- Purpose: a shelf on top of a drone's arm, just inboard of the motor, for a cap and, on two arms in six, the satellite antenna under it.
- Datum: the motor's axis, measured inward along the arm; heights are from the arm's axis.
- Support: two 11 mm bosses at 78 and 102 mm, with flat tops 25 mm up and M4 threads.
- Antenna: 35 x 35 mm, centred at 165 mm, and it works better over a metal surface. Its 1.1 mm cable drops into the arm at 132 mm.
- Cap: its rim is 80 x 64 mm, centred at 154 mm. Its corner radii are 17 mm toward the motor and 30 mm away from it.
- Room: at the height of the bosses the motor housing ends at 66 mm; the arm's top is 17.5 mm up.
- Load: 50 g of antenna and cap at 8 g in a hard landing, or 4 N.
- Outdoor use with pesticide mist. 90,000 a year.

The shelf is flat and needs a metal surface under the antenna, so one blank of 3 mm 6061 sheet does both jobs. At 90,000 a year, outline and holes are punched in one stroke, then the plate is tumbled and anodised against the mist.

The wide end repeats the cap's 80 x 64 mm rim, so the cap can be bonded all round. A tongue runs back over the two bosses, narrowing from 26 to 18 mm, and stops 4 mm short of the motor housing. Two 4.5 mm holes take M4 screws, and an 8 mm hole at 132 mm passes the cable.

The weakest section is at the 102 mm screw, where 19 mm of width remains. There, 4 N x 63 mm, plus 3 N x 48 mm from the plate's own weight, over 29 mm³ gives 14 MPa, so strength is ample.

The model, in build123d:

```python
"""Antenna plate. x = 0 is the motor's axis and inward is -x; z = 0 is the plate's underside, 25 mm above the arm's axis."""

import math
from collections import namedtuple
from build123d import *

Bore = namedtuple("Bore", "at along d depth kind", defaults=["plain"])
Z = Vector(0, 0, 1)
SIDES = (1, -1)
PITCH = {3: 0.5, 4: 0.7, 5: 0.8, 6: 1.0, 8: 1.25}
PLATE_SCREWS = (-102, -78)
PLATE_T = 3
ANTENNA_X, ANTENNA_SIZE, ANTENNA_WAY = -154, (80, 64), -132


def outline(points, plane=Plane.XY):
    """A sketch through (u, v) or (u, v, corner radius)."""
    area = sum(a[0] * b[1] - a[1] * b[0] for a, b in zip(points, [*points[1:], points[0]]))
    face = Face(Wire.make_polygon([p[:2] for p in points][:: 1 if area > 0 else -1]))
    for u, v, r in (p for p in points if len(p) > 2 and p[2]):
        face = face.fillet_2d(r, [min(face.vertices(), key=lambda c: math.hypot(c.X - u, c.Y - v))])
    return plane * face


def turned(profile, plane=Plane.XY, mode=Mode.ADD):
    """Revolves (radius, height) about the plane's normal."""
    section = outline(profile, Plane(plane.origin, x_dir=plane.x_dir, z_dir=-plane.y_dir))
    return revolve(section, Axis(plane.origin, plane.z_dir), mode=mode)


def drill(bores):
    cutters = []
    for b in bores:
        r, core = b.d / 2, (b.d - PITCH.get(b.d, 0)) / 2
        if b.kind == "blind":  # tapped to its depth, drilled three pitches further
            end = b.depth + 3 * PITCH[b.d]
            profile = [(0, 0), (r, 0), (r, b.depth), (core, b.depth), (core, end), (0, end + 0.6 * core)]
        else:
            profile = [(0, 0), (r, 0), (r, b.depth), (0, b.depth + 0.6 * r * (b.kind == "pilot"))]
        cutters.append(turned(profile, Plane(Vector(b.at), z_dir=Vector(b.along)), Mode.PRIVATE))
    if cutters:
        add(cutters, mode=Mode.SUBTRACT)


_tongue, _half = ANTENNA_X + ANTENNA_SIZE[0] / 2, ANTENNA_SIZE[1] / 2
ANTENNA_PLATE = [(x, s * y, r) for s in SIDES for x, y, r in [(-70, 9, 5), (_tongue, 13, 2), (_tongue, _half, 17), (_tongue - ANTENNA_SIZE[0], _half, 30)][::s]]
ANTENNA_HOLES = [*[(x, 0, 4.5) for x in PLATE_SCREWS], (ANTENNA_WAY, 0, 8)]
edge = ANTENNA_PLATE
holes = ANTENNA_HOLES
t = PLATE_T

with BuildPart() as piece:
    extrude(outline(edge), t)
    drill([Bore((x, y, 0), Z, d, t) for x, y, d in holes])

result = piece.part
```
